- Upper half of a small robot's head: hides the electronics but lets infrared through to a remote-control receiver and a distance sensor.
- Datum: seam with the lower shell, and the middle of the head's front edge there. The shell's rim is 44 mm wide and 29.5 deep, with 7 mm corners.
- Two posts of the shell stand 13.2 mm either side and 9 behind the front. Each has a round recess 4.9 mm across, its floor 10 mm above the seam, and a 2.4 mm screw hole from below.
- A circuit board, 32 mm wide and 1.2 thick, stands upright with its front 17.5 mm behind the datum and its top 15 above the seam. It is loose upwards.
- The sensor on it is 18 mm wide, reaches to 5.5 mm behind the front and 14.5 above the seam.
- The robot falls on its face at times.
- 5,000 a year.

A separate window would need a frame and a joint in a head only 44 mm wide, so the whole upper half is the window. Tinted polycarbonate looks black, passes infrared and is tough enough for a face that meets the table. I mould it in a polished two-plate tool, parted at the seam.

The wall is 1.7 mm and the height 19, with sides drafted 1.5° so that the polished faces release without scuffing. A 4 mm radius softens the top edge.

Two posts hang from the roof and enter the shell's recesses, which line up the seam. Screws of 2.2 mm come from below into 1.75 mm pilot holes, so no screw shows from the front. The posts pass the sensor with 1.7 mm to spare on each side. Two short ribs reach down to the board's top edge and keep it in its place, which saves screws there.

The model, in build123d:

```python
"""Visor. The origin lies far below, between the robot's hips: +X to its left, +Y back, +Z up.
The brief's datum is at (0, -23.5, 131)."""

import math
from build123d import *

DRAFT = 0.6  # least draft of moulded walls, degrees
SIDES = (1, -1)  # left, right
CUT = Mode.SUBTRACT
LEAD_IN = 0.3  # chamfer on the ends of the posts
COVER_PILOT = 1.75
COVER_BOSS = 5.0
HEAD_X, HEAD_Y, HEAD_Z, HEAD_SEAM, HEAD_CORNER, HEAD_WALL = 22.0, (-23.5, 6.0), (110.0, 150.0), 131.0, 7.0, 1.7
VISOR_SCREWS = [(s * 13.2, -14.5) for s in SIDES]
VISOR_BOSS_Z = 141.0
HEAD_BOARD, HEAD_BOARD_Y, HEAD_BOARD_Z = (32.0, 29.0, 1.2), -6.0, 117.0


def discs(centres, d):
    with BuildSketch() as sketch:
        with Locations(*centres):
            Circle(d / 2)
    return sketch.sketch


def outline(*corners):
    """A polygon through (x, y) or (x, y, corner radius), with its face up."""
    if sum(a[0] * b[1] - a[1] * b[0] for a, b in zip(corners, corners[1:] + corners[:1])) < 0:
        corners = corners[::-1]
    with BuildSketch() as sketch:
        Polygon(*(c[:2] for c in corners), align=None)
        for x, y, radius in (c for c in corners if len(c) > 2 and c[2]):
            fillet(sketch.vertices().sort_by_distance((x, y, 0))[0], radius)
    return sketch.sketch


def pad(x0, x1, y0, y1, radius=0.0):
    return outline((x0, y0, radius), (x1, y0, radius), (x1, y1, radius), (x0, y1, radius))


def tapered(sketch, z0, z1, draft=DRAFT, plane=Plane.XY):
    """The sketch extruded from z0 to z1 of a plane, narrowing on its way."""
    solids = []
    for face in sketch.faces():
        solid = Solid.extrude(face, (0, 0, z1 - z0))
        if draft:
            walls = [f for f in solid.faces() if abs(f.normal_at().Z) < 0.5]
            solid = solid.draft(walls, Plane.XY, math.copysign(draft, z1 - z0))
        solids.append(solid.moved(plane.location * Pos(0, 0, z0)))
    return solids


def boss(sketch, z0, z1, draft=DRAFT, plane=Plane.XY, mode=Mode.ADD):
    add(tapered(sketch, z0, z1, draft, plane), mode=mode)


def pocket(sketch, z0, z1, draft=DRAFT, plane=Plane.XY):
    add(tapered(sketch, z0, z1, draft, plane), mode=CUT)


def rim_at(part, z):
    """The outer edges of the flat face at that height."""
    return [e for f in part.faces().filter_by(Plane.XY) if abs(f.center().Z - z) < 1e-3 for e in f.outer_wire().edges()]


def head_outline(inset=0.0):
    return pad(inset - HEAD_X, HEAD_X - inset, HEAD_Y[0] + inset, HEAD_Y[1] - inset, HEAD_CORNER - inset)


def crown(wall=0.0):
    """The visor as one solid, or the room inside a wall."""
    with BuildPart() as solid:
        boss(head_outline(wall), HEAD_SEAM, HEAD_Z[1] - wall, 1.5)
        fillet(rim_at(solid, HEAD_Z[1] - wall), 4 - wall)
    return solid.part


wide, high, thick = HEAD_BOARD
under = HEAD_Z[1] - HEAD_WALL
with BuildPart() as visor:
    add(crown())
    add(crown(HEAD_WALL), mode=CUT)
    # screw posts, and ribs that hold the board down
    boss(discs(VISOR_SCREWS, COVER_BOSS), under + 0.4, VISOR_BOSS_Z)
    chamfer(rim_at(visor, VISOR_BOSS_Z), LEAD_IN)
    pocket(discs(VISOR_SCREWS, COVER_PILOT), VISOR_BOSS_Z, under, 0)
    for s in SIDES:
        boss(pad(s * 8, s * 9.2, HEAD_BOARD_Y - 2, HEAD_BOARD_Y + thick + 2), under, HEAD_BOARD_Z + high, 0)

result = visor.part
```
